- Carries a glass code disc and a turn-counting ring magnet on the end of a motor shaft.
- Datum: the rear bearing's outer face, z = 0.
- Shaft: 4.99 mm, ending at z = 5.1, with an M2.5 thread.
- Bearing: inner ring 10.2 across; this part must clamp that ring.
- Opening round the shaft: 11 across, up to z = 3.1.
- Disc: bore 8.2, 0.7 thick, underside at z = 6.3. Its tracks are centred within 0.003 under a camera, while the shaft turns, before it is fixed.
- Magnet: bore 8.05, 12 across and 1 thick, on top of the disc. Its field is read from the board.
- Fixed parts: a lamp holder at 7.5 from the axis, up to z = 5.7; a board at z = 8.5.
- Screw: M2.5 button head, 4.7 across and 1.4 high.
- To 6000 rpm; 100,000 a year.

The disc must run true and square to the shaft, so bore, end face and disc seat are cut in one chucking. Brass C360 turns cleanly to close sizes and doesn't short the ring magnet's field, as steel would.

The 5 mm bore fits the shaft with 0.01 mm. It is 5.4 deep and the shaft stands 5.1 in it, so the screw draws the 8.5 mm nose against the bearing's inner ring and not the web against the shaft's end. The nose also clears the 11 mm opening.

A flange, 14 across and 1 thick, gives the disc a face to be glued to and stays 0.5 mm from the lamp holder. Above it an 8 mm pilot leaves the disc 0.2 mm to be shifted while its tracks are centred, and then takes the magnet.

The screw's head sinks into a recess 1.4 deep. The hub ends at 8.0, level with the magnet and 0.5 mm below the board.

The model, in build123d:

```python
"""Encoder hub."""

from build123d import *

LEAD_IN = 0.3
M2_5_CLEAR = 2.7
REAR_BEARING = (6, 19, 6)
REAR_BEARING_AT = 55.9
REAR_FACE_AT = REAR_BEARING_AT + REAR_BEARING[2]
STUB_D = 5
DISC_AT = 68.2
DISC_T = 0.7
HUB_NOSE_D = 8.5
HUB_FLANGE_D, HUB_FLANGE_T = 14, 1
HUB_PILOT_D = 8
HUB_WEB = 1.2
HUB_HEAD_D, HUB_HEAD_DEPTH = 5, 1.4
COUNT_MAGNET_T = 1
HUB_LENGTH = DISC_AT + DISC_T + COUNT_MAGNET_T - REAR_FACE_AT
HUB_BORE_DEPTH = HUB_LENGTH - HUB_HEAD_DEPTH - HUB_WEB


def half_section(*corners):
    """The half section of a turned piece, from (diameter, z) corners."""
    with BuildSketch(Plane.XZ) as section:
        with BuildLine():
            Polyline([(d / 2, z) for d, z in corners], close=True)
        make_face()
    return section.sketch


def hub_outside():
    disc = DISC_AT - REAR_FACE_AT
    return [(HUB_NOSE_D, 0), (HUB_NOSE_D, disc - HUB_FLANGE_T), (HUB_FLANGE_D, disc - HUB_FLANGE_T), (HUB_FLANGE_D, disc), (HUB_PILOT_D, disc),
            (HUB_PILOT_D, HUB_LENGTH - LEAD_IN), (HUB_PILOT_D - 2 * LEAD_IN, HUB_LENGTH)]


seat = HUB_LENGTH - HUB_HEAD_DEPTH
with BuildPart() as hub:
    revolve(half_section(*hub_outside(), (HUB_HEAD_D, HUB_LENGTH), (HUB_HEAD_D, seat), (M2_5_CLEAR, seat), (M2_5_CLEAR, HUB_BORE_DEPTH),
                         (STUB_D, HUB_BORE_DEPTH), (STUB_D, LEAD_IN), (STUB_D + 2 * LEAD_IN, 0)), Axis.Z)

result = hub.part
```
